Inside the greased gear case of a robot cleaner's drive wheel, a double gear passes the drive from an acetal pinion to the acetal wheel on the axle. It turns on a fixed steel pin of 2 mm, between two boss faces 7.7 mm apart. The pinion has 12 teeth of module 0.6, shifted by +0.3; its axis is 15.9 mm away, and it spans 0.15 to 4.25 mm above the lower face. The axle's wheel has 40 teeth of module 0.8, shifted by −0.3; its axis is 20.8 mm away, and it spans 3.85 to 7.55 mm. Above the pinion, from 4.25 mm up, sits a disc of 9.4 mm radius on the same axis. The axle turns at 80 rpm with 0.24 N m, and 0.5 N m at its peak. At two per robot, 100,000 are needed a year.

The centre distances settle the teeth: 2 × 15.9 / 0.6 − 12 = 41 for the large wheel, and 2 × 20.8 / 0.8 − 40 = 12 for the small one. The shifts mirror those of the mates, and +0.3 also keeps the 12-tooth pinion from being undercut.

Both mates are acetal, so I mould this gear in PA6; unlike plastics wear each other less. At the peak the small teeth carry 0.5 / 0.016 = 31 N over 3.7 mm, or about 35 MPa at the root. In normal driving it is half that.

The large wheel is 3.3 mm wide, which leaves 0.4 mm under the axle's wheel. The whole gear is 7.4 mm long and has 0.3 mm of end play. The bore is 2.2 mm, to turn freely on the pin. A groove 1 mm deep thins the web between the two sets of teeth.

The part in build123d (millimetres):

```python
"""Third gear."""

import math
from build123d import *

DRAFT = 1.0
PLAY = 0.2
PINION = 12
SHIFT = 0.3
BACKLASH = 0.1
PIN_D = 2
GEAR_L = 7.4
GEAR_FACE = 3.3
WHEEL_STAGES = [(0.5, 28, 30), (0.6, 30, 12), (0.6, 41, -10), (0.8, 40, -24)]  # module, teeth of the wheel, direction from its pinion


def polar(r, angle, about=(0, 0)):
    return about[0] + r * math.cos(math.radians(angle)), about[1] + r * math.sin(math.radians(angle))


def disc(d, at=(0, 0)):
    with BuildSketch() as sketch:
        with Locations(tuple(at)):
            Circle(d / 2)
    return sketch.sketch


def tapered(sketch, z0, z1, draft=DRAFT):
    """The solids that have the sketch's size at z0 and narrow toward z1; a negative draft widens them."""
    solids = []
    for face in [face for one in (sketch if isinstance(sketch, list) else [sketch]) for face in one.faces()]:
        solid = Solid.extrude(face.moved(Location((0, 0, z0))), (0, 0, z1 - z0))
        sides = [side for side in solid.faces() if abs(side.normal_at().Z) < 0.5]
        solids.append(solid.draft(sides, Plane((0, 0, z0), z_dir=(0, 0, z1 - z0)), draft) if draft else solid)
    return solids


def pad(sketch, z0, z1, draft=DRAFT):
    add(tapered(sketch, z0, z1, draft))


def pocket(sketch, z0, z1, draft=DRAFT):
    add(tapered(sketch, z0, z1, draft), mode=Mode.SUBTRACT)


def holes(d, z0, z1, places=((0, 0),), draft=0):
    pocket([disc(d, at) for at in places], z0, z1, draft)


def teeth(module, count, shift):
    """An involute gear with a tooth on +x."""
    pitch, pressure = module * count / 2, math.radians(20)
    base, root, tip = pitch * math.cos(pressure), pitch - (1.25 - shift) * module, pitch + (1 + shift) * module
    thick = module * (math.pi / 2 + 2 * shift * math.tan(pressure)) - BACKLASH / 2

    def half(r):
        a = math.acos(min(base / r, 1))
        return math.degrees(thick / 2 / pitch + math.tan(pressure) - pressure - math.tan(a) + a)

    foot = base if base > root + 0.05 else root
    flank, edges = (foot, (foot + tip) / 2, tip), []
    for k in range(count):
        at, step = 360 * k / count, 360 / count
        rise, fall = [polar(r, at - half(r)) for r in flank], [polar(r, at + half(r)) for r in reversed(flank)]
        gap = [polar(root, at + half(foot)), polar(root, at + step - half(foot))]
        edges += [Edge.make_three_point_arc(*rise), Edge.make_line(rise[-1], fall[0]), Edge.make_three_point_arc(*fall), Edge.make_line(*gap)]
        if foot > root:
            edges += [Edge.make_line(fall[-1], gap[0]), Edge.make_line(gap[1], polar(foot, at + step - half(foot)))]
    return Face(Wire(edges))


def make_stepped_gear(module, count, next_module, face=GEAR_FACE, length=GEAR_L):
    """A wheel on z = 0, with the next stage's pinion above it."""
    with BuildPart() as gear:
        pad(teeth(module, count, -SHIFT), 0, face, 0)
        pad(teeth(next_module, PINION, SHIFT), face, length, 0)
        web, hub = module * (count - 3.1) - 3, next_module * (PINION + 3) + 1
        if web > hub + 3:
            pocket(disc(web) - disc(hub), face, face - 1, 0)
        holes(PIN_D + PLAY, 0, length)
    return gear.part


result = make_stepped_gear(*WHEEL_STAGES[2][:2], WHEEL_STAGES[3][0])
```
